- Closes the back of a small camera case above a robot's gripper, and keeps the camera seated against the case's front.
- Datum: lower left corner of the case's open back, seen from behind; u to the right, v up, depth forward into the case.
- Case: 40 x 33 mm with corners of R3. Its cavity runs from u 1.8 to 38.2 and from v 5 to 31.4. Two pilot holes for 2.2 mm tapping screws at (6, 2.5) and (34, 2.5).
- Camera module: 9 g. Its back is a flat from u 17 to 35 and v 10 to 26, at a depth of 7.4 mm.
- Camera plug: pushed from behind into a 7 x 5 mm socket at about (9, 12), on a 2 mm lead.
- Antenna socket: 6.35 mm thread at (7, 26), held by a nut, for a stub antenna outside.
- The arm swings and stops; the camera must not rattle.
- Room-temperature air; 100 a year.

A 9 g camera needs little force to stay put, so the lid itself can be its clamp. I print one PETG piece, outer face down: a 2 mm plate in the case's outline, with a block on its inner side.

The block is 16 x 26 mm and 5.4 mm high, which leaves 2 mm to the camera's flat back when the lid is screwed down. It stops short of the plug side, where the module has its socket. With a foam pad on its end, it replaces a separate clamp and its screws.

The pad is a 12 x 12 mm piece of soft self-adhesive foam, 3 mm thick, on the middle of the block's end, and the lid squeezes it to 2 mm. At about 0.03 MPa its 144 mm² press with some 4 N, over forty times the camera's weight. A bare block of 7.4 mm would only touch the camera and not press on it: a print that comes out 0.2 mm short would let the camera rattle by as much. With the foam, such a print still squeezes it to 2.2 mm.

A 9 mm hole behind the socket passes the lead with its plug, so the lid can come off without cutting the cable. Above it a 6.55 mm hole takes the antenna socket, with 5.4 mm of plate left between the two holes. Two 2.4 mm holes let the tapping screws through to the case.

Both screws sit at the lower edge, so the upper edge is held only by the plate's stiffness, and the foam's 4 N push it outward. Whether it stays shut and quiet needs a shake test.

The part in FreeCAD (millimetres):

```python
"""Camera lid, upright as it stands on the case: x = u - 24, y = 67 + depth, z = v + 34. Its outer face looks to -y."""

import FreeCAD as App
import Part
from FreeCAD import Vector

FIT = 0.2  # play of the antenna socket in its hole, on the diameter
CLEAR = {2: 2.4, 2.5: 2.9, 3: 3.4, 4: 4.5}
SMA_THREAD = 6.35
CAMERA_WIDE = 26
CAMERA_HOLDER = 4
CAMERA_BACK = -4.6
FOAM_ROOM = 2  # between block and camera, for a 12 x 12 pad of soft foam, 3 thick when free
CASE_X, CASE_Y, CASE_Z, CASE_WALL, CASE_LID = (-24, 16), (67, 85), (34, 67), 2, 2
CASE_LENS = (6, 52.2)
LID_SCREWS, CASE_PORT, LEAD_HOLE, ANTENNA_AT = [(-18, 36.5), (10, 36.5)], (-15, 47), 9, (-17, 60)


def rod(d, a, b, at):
    return Part.makeCylinder(d / 2, b - a, Vector(at[0], a, at[1]), Vector(0, 1, 0))


def plan(x0, x1, z0, z1, r, a, b):
    """A rectangle with its corners at z0 and at z1 rounded, extruded from y = a to y = b."""
    box = Part.makeBox(x1 - x0, b - a, z1 - z0, Vector(x0, a, z0))
    corners = [e for e in box.Edges if e.BoundBox.YLength > (b - a) / 2]
    return box.makeFillet(r, corners)


CAMERA_ON_HAND = Vector(CASE_LENS[0], CASE_Y[1] - CASE_WALL - CAMERA_HOLDER, CASE_LENS[1])

on, back = CAMERA_ON_HAND, CASE_Y[0]
front = back - CASE_LID

lid = plan(*CASE_X, *CASE_Z, 3, front, back)
block = plan(on.x - 12, on.x + 4, on.z - CAMERA_WIDE / 2, on.z + CAMERA_WIDE / 2, 1,
             back, on.y + CAMERA_BACK - FOAM_ROOM)  # presses the camera forward through the foam
lid = lid.fuse(block).removeSplitter()

holes = [
    rod(LEAD_HOLE, front, back, CASE_PORT),
    rod(SMA_THREAD + FIT, front, back, ANTENNA_AT),
]
holes += [rod(CLEAR[2], front, back, at) for at in LID_SCREWS]
lid = lid.cut(holes)

result = lid
Part.show(result)
```
